The inner wall of a gait trainer's housing is 1.5 mm steel, weakened by a long slot that the pedal axle travels in. A stiffener is needed along its back, just above the slot, so that a knee or hand pushing with 100 N doesn't bow it.

Distances run rearward from the front support's screw; depths run from the wall's back.
1. Front support: a lug with an M6 thread, 21 mm deep, its top level with the stiffener's underside. Welding may leave it 2 mm out in depth.
2. Rear support: a sheet-steel post, its front face at 1,092 mm.
3. From 520 mm rearward a moving arm passes 22.5 mm from the wall. Nothing may touch it.
4. Plastic guides, 11 mm deep, are fitted later against the stiffener's underside, from its front end to 1,070 mm.

Two go in each machine, 120 a year.

A flat strip on edge to the push is the simplest stiffener, as its depth counts with the third power. This one is laser cut from 4 mm S235, 1,105 mm long, and welded to the wall and the rear post. The weld to the wall runs along the top only, as the guides leave no room for a bead beneath.

It is 30 mm deep where there is room. Between 415 and 475 mm it narrows to 18 mm. That leaves 4.5 mm to the moving arm along its whole range. The front part is (30/18)³ = 4.6 times as stiff as the rear part, so narrowing the whole strip would waste the space in front.

The strip bows, so the taper must end by 520 mm, where the arm's range begins. It ends 45 mm sooner, a margin that adds less than 0.2 mm to the bow. A taper 60 mm further back would keep more of the depth, but leave only 1.5 mm at 520 mm. With a 50 mm band of the wall counted in, 100 N there would bow that strip by about 1.6 mm, and it would touch the arm. With the taper where it is, the same push bows the strip by 1.8 mm at 520 mm and by 1.9 mm at most, near 600 mm. That leaves 4.5 - 1.9 = 2.6 mm to the arm.

At the front it is screwed, so that the wall comes out again. The slot for the M6 is 4 mm longer than it is wide, across the machine, and takes up the lug's welding error.

CAD program (FreeCAD, mm):

```python
"""Wall stringer. In plan: x away from the wall's back, y rearward. The front support's screw is at y = -445."""

import FreeCAD as App
import Part
from FreeCAD import Vector

STRINGER_T = 4
STRINGER_FRONT = -458
STRINGER_SCREW_IN = 21
STRINGER_DEEP, STRINGER_WAIST = (30, 18), (-30, 30)  # it narrows ahead of the moving arm, whose range begins at y = 75
WALL_POST_Y = 650
WALL_POST_T = 3
POST_Y = -445
CLEAR = {3: 3.4, 4: 4.5, 5: 5.5, 6: 6.6, 8: 9, 10: 11, 12: 13.5}  # ISO 273 medium

(wide, narrow), end = STRINGER_DEEP, WALL_POST_Y - WALL_POST_T
points = [(0, STRINGER_FRONT), (wide, STRINGER_FRONT), (wide, STRINGER_WAIST[0]), (narrow, STRINGER_WAIST[1]), (narrow, end), (0, end)]
outline = Part.makePolygon([Vector(x, y, 0) for x, y in points + points[:1]])
part = Part.Face(outline).extrude(Vector(0, 0, STRINGER_T))

corner = Vector(wide, STRINGER_FRONT, STRINGER_T / 2)
part = part.makeFillet(8, [e for e in part.Edges if e.CenterOfMass.distanceToPoint(corner) < 0.01])

r = CLEAR[6] / 2
left, right = STRINGER_SCREW_IN - 2, STRINGER_SCREW_IN + 2
a, b = Vector(left, POST_Y - r, 0), Vector(right, POST_Y - r, 0)
c, d = Vector(right, POST_Y + r, 0), Vector(left, POST_Y + r, 0)
slot = Part.Wire([
    Part.LineSegment(a, b).toShape(),
    Part.Arc(b, Vector(right + r, POST_Y, 0), c).toShape(),
    Part.LineSegment(c, d).toShape(),
    Part.Arc(d, Vector(left - r, POST_Y, 0), a).toShape(),
])
part = part.cut(Part.Face(slot).extrude(Vector(0, 0, STRINGER_T)))

result = part
Part.show(result)
```
